A folding propeller's two blades are held between a hub base and an upper part, which is the one to design. Take the hub's axis and the base's upper face as datum. Blade eyes of 5.15 mm bore lie 24.5 mm to each side; with their washers each stack is 7.55 mm high, and the blade itself is 6 mm thick. Under each eye the base has a seat 5.0 mm in diameter and 1.5 deep, with a 3.2 mm hole through its floor. A 4 mm hole runs through the base on the hub's axis. Two M3 screw heads, 5.5 mm across, stand on the base 6 mm from the axis, square to the blades, and must be reached from above. At 7,000 rpm each blade pulls outward with 513 N and must still swing freely. Production is 3,000 a year.

The blades need smooth, exactly spaced pivots, so the posts are milled in one piece with the strap from 6061, then anodised. Separate pins would add two more fits.

Each post is 4.94 mm in diameter and 9.05 long, so it passes the blade stack and stands in the base's seat with 0.06 mm of play. Held at both ends over about 9.8 mm, it bends with 513 x (9.8 - 3) / 4 = 872 N mm on 10.2 mm³, which is 85 MPa. An M3 thread runs through it, so a screw from under the base can pull it tight, metal on metal. The posts bottom in their seats, so tightening does not pinch the blades, and a 5.4 mm centre post, 7.55 high, holds the gap in the middle.

The strap is 3 mm thick. Scallops of 3.1 mm radius let the screw heads pass and leave a waist 5.8 mm wide. With half the blade pull on 17.4 mm², that waist sees 15 MPa.

The part in FreeCAD (millimetres):

```python
"""Hub strap. Its outer face lies on z = 0, posts upward; it is fitted the other way up, with that face 10.55 mm above the base's upper face. The pivot screws draw the outer posts hard into their seats."""

import FreeCAD as App
import Part
from FreeCAD import Vector

PIVOT_AT = 24.5
HUB_THICK = 3
HUB_END_D = 11
HUB_WIDE = 9.4
HUB_BOLT_AT, HUB_SCALLOP = 6, 3.1
HUB_POST_D = 5.4
PILOT_LEAD = 0.3
PIVOT_SEAT, PIVOT_PLAY, PIVOT_SUNK = 5, 0.06, 1.5  # each blade turns on a plain post of the strap, which stands in a seat of the base
ROOT_THICK = 6
WASHER_THICK = 0.5
SHIM_THICK = 0.5
WAVE_GAP = 0.55
HUB_GAP = WAVE_GAP + SHIM_THICK + ROOT_THICK + WASHER_THICK
PIVOT_D = PIVOT_SEAT - PIVOT_PLAY

TOP = HUB_THICK + HUB_GAP + PIVOT_SUNK

strap = Part.makeBox(2 * PIVOT_AT, HUB_WIDE, HUB_THICK, Vector(-PIVOT_AT, -HUB_WIDE / 2, 0))
ends = [Part.makeCylinder(HUB_END_D / 2, HUB_THICK, Vector(x, 0, 0)) for x in (-PIVOT_AT, PIVOT_AT)]
strap = strap.multiFuse(ends).removeSplitter()
upright = [e for e in strap.Edges if abs(e.CenterOfMass.z - HUB_THICK / 2) < 0.01]
strap = strap.makeFillet(4, [e for e in upright if abs(abs(e.CenterOfMass.y) - HUB_WIDE / 2) < 0.01])

for y in (-HUB_BOLT_AT, HUB_BOLT_AT):
    strap = strap.cut(Part.makeCylinder(HUB_SCALLOP, HUB_THICK + 2, Vector(0, y, -1)))  # the hub screws pass here
upright = [e for e in strap.Edges if abs(e.CenterOfMass.z - HUB_THICK / 2) < 0.01]
strap = strap.makeFillet(2, [e for e in upright if abs(e.CenterOfMass.x) < HUB_BOLT_AT])

posts = [Part.makeCylinder(HUB_POST_D / 2, HUB_GAP, Vector(0, 0, HUB_THICK))]
for x in (-PIVOT_AT, PIVOT_AT):
    posts.append(Part.makeCylinder(PIVOT_D / 2, HUB_GAP + PIVOT_SUNK, Vector(x, 0, HUB_THICK)))
strap = strap.multiFuse(posts).removeSplitter()
strap = strap.makeChamfer(PILOT_LEAD, [e for e in strap.Edges if abs(e.CenterOfMass.z - TOP) < 0.01])

for x in (-PIVOT_AT, PIVOT_AT):
    strap = strap.cut(Part.makeCylinder(3 / 2, TOP + 2, Vector(x, 0, -1)))  # M3

result = strap
Part.show(result)
```
